When a robot's hand closes on a 6 mm braided polyester rope, a jaw presses the rope with about 42 N against a seat in the opposite plastic finger, and the rope turns about 45 degrees each way on that seat as the hand rocks; six seats are needed a year, for dusty fields. The rope's middle line passes up to 4 mm from the seat's centre, and a reflective sensor, 4 mm across with a reach of 3 mm, has to look at the rope from behind the seat. Its signal is needed when a hand has closed and before the other lets go; both hands then lean 40 degrees, and the line passes 1.4 mm from the centre. The finger's own face stands 3.5 mm from the rope's middle.

Gritty rope turning under load would soon wear a groove in the plastic finger, so it gets a hard face of its own. A turned disc of 6061, hard anodised, resists that and is quick to make in sixes. It is glued into the finger.

The disc is 12 mm across with a 1 mm chamfer, which leaves a flat of 5 mm radius. The rope's line of contact stays on that flat even when it passes 4 mm from the centre, and the chamfer keeps an edge from cutting the braid. The face sits 3 mm from the rope's middle, 0.5 mm proud of the finger, so the rope doesn't rub on plastic.

A 4.2 mm bore through the middle holds the sensor, set 2 mm behind the face, out of the rope's way. With both hands on the rope, its surface is 2 + 3 − √(3² − 1.4²) = 2.35 mm ahead of the sensor's middle, within the 3 mm reach. In mid-swing, when the rope passes 4 mm from the centre, its edge lies 1 mm to the side of the sensor's middle and the sensor can lose it. So the hand's program must rely on the signal only while both hands hold, and must not take a gap in mid-swing for a lost rope. At 6 mm thick the disc guides the sensor's front 4 mm.

The part in CadQuery (millimetres):

```python
"""Anvil."""

import cadquery as cq

ANVIL_D = 12
ANVIL_L = 6
ANVIL_BORE = 4.2

r, bore = ANVIL_D / 2, ANVIL_BORE / 2

result = (
    cq.Workplane("XZ")
    .polyline([(bore, -ANVIL_L), (r, -ANVIL_L), (r, -1), (r - 1, 0), (bore + 0.3, 0), (bore, -0.3)])
    .close()
    .revolve(360, (0, 0, 0), (0, 1, 0))
)
```
